A rail carriage that overruns its travel is caught at each end by two polyurethane buffers, 80 mm in diameter, and this part is what each buffer hits on the carriage. It is carried by the vertical edge of the carriage's steel deck, which is 23 mm thick there; measured from the buffer's axis, the deck's underside is 10 mm below and its top 13 mm above, while the fixed rail lies 42 mm below and a sheet cover 45 mm above. One buffer takes about 410 J and pushes with some 17 kN, in a dusty hall, and 400 parts are needed a year.

The deck's edge is only 23 mm high, so a bare edge would cut into an 80 mm buffer. A flat plate welded to the edge spreads the push.

It is 80 mm wide, like the buffer, and 70 mm high, centred on the buffer's axis. That leaves 7 mm over the rail and 10 mm under the cover, and lets the buffer stand 5 mm proud above and below.

The lower part overhangs the deck by 25 mm. The round buffer touches about 4,770 mm² of it, so 17 kN make 3.6 MPa, and the bending stress at the deck is at most 3.6 x 25² / 2 / (12² / 6) = 47 MPa for 12 mm of thickness. S235 carries that easily and welds well.

The outline is cut by laser, with 5 mm corners. It needs no holes, as the weld holds it.

CAD program (build123d, mm):

```python
"""Striker plate."""

from functools import cache
from build123d import *

def top(z, x=0, y=0):
    return Plane((x, y, z), (1, 0, 0), (0, 0, 1))


CENTRE = [(0, 0)]
STRIKER = (80, 70, 12)


def pad(face, w, h, depth, r=0, at=CENTRE, mode=Mode.ADD):
    """A rectangle with corners of radius r, from a face inward."""
    with BuildSketch(face) as plan:
        with Locations(*at):
            RectangleRounded(w, h, r) if r else Rectangle(w, h)
    extrude(plan.sketch, depth, dir=-face.z_dir, mode=mode)


@cache
def make_striker_plate():
    with BuildPart() as plate:
        pad(top(STRIKER[2]), *STRIKER, 5)
    return plate.part


result = make_striker_plate()
```
